The robot's lift is driven by a screw that pulls its bearing block forward with 13 kN, and with 18.5 kN at motor stall. The pull acts 25 mm above the base plate, so the block wants to tip. Two of these parts, one each side of the screw, must hold it upright and lead the pull back into the base. They also carry the gearmotor.

Datum: screw axis, at the block's rear face.
- Block: rear face at least 106 mm wide, from 25 mm below to 25 mm above the axis.
- Motor plate: 74 mm wide, 14 mm thick, its middle 68 mm behind the face; it stands between the two parts.
- Gearmotor: 60 mm square, on the axis.
- Guide column: 35 mm across, 72 mm to the side, 182 mm back.

The base plate runs on for about 320 mm behind the face. From 12 to 284 mm behind the face it has a window, 66 mm wide and centred on the screw, into which the gearmotor dips. Need: 800 a year.

A bar as high as the block, centred on the screw's axis, takes the pull from the block without an offset. I saw it from 6061 flat bar, 15 by 50 mm, 264 mm long. Only the end that meets the block is milled, because its squareness sets the block upright. Holes are drilled in a jig.

Two M8 threads in that end, 26 mm apart, take bolts through the block. At stall each of the four bolts carries 4.6 kN. Four 6.6 mm holes run down through the full height for long M6 screws through the base into the deck's nuts, spread from 48 to 252 mm behind the block.

With 15 mm thickness the bar fits between motor plate and guide column, 2.5 mm short of the column. At a screw hole, (15 − 6.6) × 50 = 420 mm² remains, and 9,250 N gives 22 MPa. The pull leaves by the bar's foot, 25 mm lower, and so bends the bar with up to 231 N m. With a section modulus of 8.4 × 50² / 6 = 3,500 mm³ that adds up to 66 MPa. The sum, 88 MPa, is well below the 240 MPa or so at which 6061 yields in temper T6. Two cross holes hold the motor plate.

The model, in CadQuery:

```python
"""Stringer. The origin is the middle of the end that meets the block, 44.5 mm beside the screw's axis; +y is forward, +z up."""

import cadquery as cq

SIDES = (1, -1)  # right, left
PITCH = {3: 0.5, 4: 0.7, 5: 0.8, 6: 1, 8: 1.25, 12: 1.75}
TAP_DRILL = {3: 2.5, 4: 3.3, 5: 4.2, 6: 5, 8: 6.8, 12: 10.2}
CLEAR = {3: 3.4, 4: 4.5, 5: 5.5, 6: 6.6, 8: 9}
PIN_H = 25
THRUST_Y = 72
STRINGER_L = 264
STRINGER_SECTION = (15, 2 * PIN_H)
STRINGER_BOLT_Z = 13
STRINGER_YS = (-180, -136, -60, 24)
BRACKET_Y = -3
BRACKET_T = 14
BRACKET_SCREW_Z = 15


def tapped_hole(d, depth):
    """A tapped hole from the origin towards -y, with its tap drill's run-out and point."""
    core = TAP_DRILL[d]
    drill_depth = depth + 3 * PITCH[d]
    return (
        cq.Workplane("YZ")
        .polyline([
            (0, 0),
            (0, d / 2),
            (-depth, d / 2),
            (-depth, core / 2),
            (-drill_depth, core / 2),
            (-drill_depth - 0.3 * core, 0),
        ])
        .close()
        .revolve(360, (0, 0, 0), (1, 0, 0))
    )


pin_holes = (
    cq.Workplane("XY")
    .pushPoints([(0, y - THRUST_Y) for y in STRINGER_YS])
    .circle(CLEAR[6] / 2)
    .extrude(PIN_H, both=True)
)
bracket_holes = (
    cq.Workplane("YZ")
    .pushPoints([(BRACKET_Y + BRACKET_T / 2 - THRUST_Y, s * BRACKET_SCREW_Z) for s in SIDES])
    .circle(CLEAR[5] / 2)
    .extrude(STRINGER_SECTION[0] / 2, both=True)
)

stringer = (
    cq.Workplane("XY", origin=(0, -STRINGER_L / 2, 0))
    .box(STRINGER_SECTION[0], STRINGER_L, STRINGER_SECTION[1])
    .cut(pin_holes)
)
for s in SIDES:
    stringer = stringer.cut(tapped_hole(8, 18).translate((0, 0, s * STRINGER_BOLT_Z)))
stringer = stringer.cut(bracket_holes)

result = stringer
```
